Users of a floor robot clean its filters every week or so. They need a holder that keeps the set together and lifts out of the dust container in one go, with wet or dusty fingers.

Datum is the top of the container's deck. It has an opening of 104.2 × 54.2 mm with rounded corners, surrounded by a foam gasket 1.5 mm thick. The set is a mesh of 0.5 mm and a foam of 4 mm, both 100 × 50, then a pleated cartridge of 98 × 48 × 10 mm with a soft edge, 2 mm of foam all round. Ribs of a lid press on the cartridge at +0.5 mm, and the lid's ceiling is at +6.5. An inlet flap swings up below, as high as −16.5 mm.

Air flows upward. If the filters clog, 2,700 Pa lifts the holder. No dust may pass round it. One per robot, 100,000 a year.

Dust must go through the filters, so the frame is a basket with an unbroken wall, moulded in ABS. At 104 × 54 mm it drops into the opening with 0.1 mm all round. Its floor is at −15.5, a millimetre above the flap.

The stack is 14.5 mm high and stands on a 1.5 mm floor, which puts its top at +0.5, where the lid's ribs hold it. The pocket of 100.7 × 50.7 mm squeezes the cartridge's soft edge. Four windows of 46.5 × 21.5 mm leave 40 cm² open, with a cross of 2.5 mm bars that carries the mesh.

A flange 1 mm thick rests on the gasket through a bead 0.5 mm wide. The narrow bead sinks in by 0.4 mm under little force, where a flat flange would need far more.

Clogged, the filters and the frame push up with 2,700 Pa × 0.0062 m², the area inside the bead, = 17 N. The lid's ribs take most of this from the cartridge. Two tabs, 24 mm long, reach the lid's ceiling and hold the frame down. They are also the finger grips.

The part in FreeCAD (millimetres):

```python
"""Filter frame. z = 0 is the floor under the robot: the deck's top, the brief's datum, is at z = 61.5, and the middle of its opening at x = 0, y = 86."""

import math

import FreeCAD as App
import Part
from FreeCAD import Vector

DRAFT = 0.6
SIDES = (1, -1)  # left, right
AIR_PORT = (42, 61.5, 68)
FILTER = (100, 50)
FILTER_Y = 86
FILTER_Z = 46
COVER_SEAT = 62.6
BEAD = (0.5, 0.6)


def rect(x0, x1, y0, y1, z, r=0):
    """Wire of a rectangle at height z, with corners of radius r."""
    if not r:
        return Part.makePolygon([Vector(x0, y0, z), Vector(x1, y0, z), Vector(x1, y1, z), Vector(x0, y1, z), Vector(x0, y0, z)])
    centres = [(x1 - r, y0 + r), (x1 - r, y1 - r), (x0 + r, y1 - r), (x0 + r, y0 + r)]
    arcs = []
    for i, (x, y) in enumerate(centres):
        start = (i - 1) * math.pi / 2
        points = [
            Vector(x + r * math.cos(a), y + r * math.sin(a), z)
            for a in (start, start + math.pi / 4, start + math.pi / 2)
        ]
        arcs.append(points)
    edges = []
    for i, points in enumerate(arcs):
        edges.append(Part.Arc(*points).toShape())
        edges.append(Part.LineSegment(points[2], arcs[(i + 1) % 4][0]).toShape())
    return Part.Wire(edges)


def drafted(outline, z0, z1, draft=DRAFT):
    """Solid of an outline (x0, x1, y0, y1, r) from z0 to z1, which narrows toward z1 by the draft."""
    x0, x1, y0, y1, r = outline
    base = rect(x0, x1, y0, y1, z0, r)
    if not draft:
        return Part.Face(base).extrude(Vector(0, 0, z1 - z0))
    d = abs(z1 - z0) * math.tan(math.radians(draft))
    end = rect(x0 + d, x1 - d, y0 + d, y1 - d, z1, r - d if r else 0)
    return Part.makeLoft([base, end], True, True)


def pad_outline(x, y, w, h, r=0):
    return (x - w / 2, x + w / 2, y - h / 2, y + h / 2, r)


def filter_outline(grow=0):
    return pad_outline(0, FILTER_Y, FILTER[0] + 2 * grow, FILTER[1] + 2 * grow, max(2 + grow, 1))


FRAME_TOP = COVER_SEAT + BEAD[1] + 1


def make_filter_frame():
    under = COVER_SEAT + BEAD[1]
    body = drafted(filter_outline(2), under, FILTER_Z)
    flange = drafted(filter_outline(4), under, FRAME_TOP)
    bead = drafted(filter_outline(4), under, COVER_SEAT, 0).cut(drafted(filter_outline(4 - BEAD[0]), under, COVER_SEAT, 0))
    tabs = [drafted(pad_outline(s * (FILTER[0] / 2 + 2.6), FILTER_Y, 1.4, 24), FRAME_TOP, AIR_PORT[2]) for s in SIDES]  # it is lifted out by these tabs, on which the cover bears
    frame = body.multiFuse([flange, bead] + tabs).removeSplitter()

    frame = frame.cut(drafted(filter_outline(0.35), FRAME_TOP, FILTER_Z + 1.5))
    panes = [(x * FILTER[0] / 4, FILTER_Y + y * FILTER[1] / 4) for x in (-0.98, 0.98) for y in (-0.96, 0.96)]
    for x, y in panes:
        frame = frame.cut(drafted(pad_outline(x, y, FILTER[0] / 2 - 3.5, FILTER[1] / 2 - 3.5, 1), FILTER_Z, FILTER_Z + 1.5, 0))
    return frame.removeSplitter()


result = make_filter_frame()
Part.show(result)
```
